- Holds a plug receptacle upright in the rear room of a servo motor while a fitter pushes in and pulls out the plug by hand.
- Datum: tops of two bosses, z = 0. Their M3 threads are 10 mm apart, and the plug goes in square to the line between them.
- Receptacle: 13.8 mm square body with a 15.8 mm collar, made to snap into a 1.5 mm panel. The panel's front face stands 8.5 mm from the line of the threads. The body reaches back 16 mm from the panel, over the screws.
- M3 button heads are 1.65 mm high.
- Headroom: 24 mm above the bosses.
- Up to 120 °C, vibration.
- Three per motor, 15,000 a year.

The receptacle fixes the panel at 1.5 mm, and at 15,000 a year an angle from a progressive die in DC01, zinc plated, gives panel and foot in one piece.

- The window is 14 mm square, 0.2 mm over the body, so the barbs snap in. They take the push of the plug, and the collar takes its pull.
- Its centre is 12.5 mm above the bosses. The collar's lower edge is then at 4.6 mm, and the screw heads end at 3.15 mm. The foot can lie under the receptacle, which saves room behind it; the bracket is screwed down first.
- The width of 20 mm leaves 3 mm of steel on each side of the window, and the height of 22 mm leaves 2.5 mm above it.
- The foot is 13.5 mm long, with two 3.4 mm holes.
- The inner bend radius equals the sheet's thickness.

The model, in CadQuery:

```python
"""Plug bracket. The foot runs along +y; the upright, with the receptacle's window, stands at y = 0."""

import cadquery as cq

CLEARANCE_HOLE = {3: 3.4, 4: 4.5, 5: 5.5, 6: 6.6}
SMALL_SCREW = 3
PLUG_W = 13.8
BRACKET_W, BRACKET_T, BRACKET_FOOT, BRACKET_H, BRACKET_HOLE_X, BRACKET_HOLE_Y, WINDOW_Z = 20, 1.5, 13.5, 22, 5, 8.5, 12.5
WINDOW_W = PLUG_W + 0.2

bracket = (
    cq.Workplane("YZ")
    .polyline([(0, 0), (BRACKET_FOOT, 0), (BRACKET_FOOT, BRACKET_T), (BRACKET_T, BRACKET_T), (BRACKET_T, BRACKET_H), (0, BRACKET_H)])
    .close()
    .extrude(BRACKET_W / 2, both=True)
    .edges(cq.selectors.NearestToPointSelector((0, BRACKET_T, BRACKET_T)))
    .fillet(BRACKET_T)
    .edges(cq.selectors.NearestToPointSelector((0, 0, 0)))
    .fillet(2 * BRACKET_T)
)
window = (
    cq.Workplane("XZ", origin=(0, 0, WINDOW_Z))
    .rect(WINDOW_W, WINDOW_W)
    .extrude(-BRACKET_T)
    .edges("|Y")
    .fillet(BRACKET_T / 2)
)
holes = (
    cq.Workplane("XY")
    .pushPoints([(-BRACKET_HOLE_X, BRACKET_HOLE_Y), (BRACKET_HOLE_X, BRACKET_HOLE_Y)])
    .circle(CLEARANCE_HOLE[SMALL_SCREW] / 2)
    .extrude(BRACKET_T)
)

result = bracket.cut(window).cut(holes)
```
